- Guides a lifting bar through the side rail of a generator set's frame, from the rail's web to a plate outside it.
- Datum: the web's outer face. The web is 12 thick; the plate's inner face lies 75 out from the datum, and the plate is 8 thick.
- Both have an 80.9 hole on one common axis, square to the web.
- The bar is round, 75 in diameter, and is pushed through by hand.
- Lifting one end of the set puts 15 kN upward on each side.
- The frame is welded steel, painted after welding, and stands on wet floors.
- 400 a year.

The part has to fill a 75 gap, keep an 80.9 way open and stand the bar's 15 kN wherever it bears. A plain tube does the first two; the third it does only with the plate's help. I saw it 75 long from 88.9 tube with a 4 wall, so its bore runs flush with both holes and the bar finds no edge to catch on. The bar has 5.9 of play.

It is welded to the web only. If the bar bore on its outer end alone, the tube, with a section modulus of 21,700 mm³, would see 15,000 × 75 / 21,700 = 52 MPa at the web. That is low for S235, but the 4 wall also bends round the bar. Taken as a free ring 75 long, with a mean radius of 42.45 and a section modulus of 75 × 4² / 6 = 200 mm³, it would see about 0.24 × 15,000 × 42.45 / 200 = 760 MPa, and S235 yields at 235. The web stiffens the inner end, but the outer one would dent. So the plate has to take the load there: on its 8 thickness the bar presses with only 15,000 / (8 × 75) = 25 MPa. The plate's hole must be lined up with the bore before the plate is welded, so that the bar comes to bear on the plate and not on the tube alone. The same steel as the frame welds without trouble, and the 4 wall takes a fillet all round at the web. Nothing needs machining: a square saw cut is good enough for a welded joint.

The part in CadQuery (millimetres):

```python
"""Lifting sleeve."""

import cadquery as cq

RAIL_W = 95
RAIL_T = 12  # one wall for web and flanges
RIB_T = 8
RIB_W = RAIL_W - RAIL_T
TUBE_D = 88.9
TUBE_BORE = 80.9

d = TUBE_D
bore = TUBE_BORE
length = RIB_W - RIB_T

tube = cq.Workplane("XY").circle(d / 2).circle(bore / 2).extrude(length)

result = tube
```
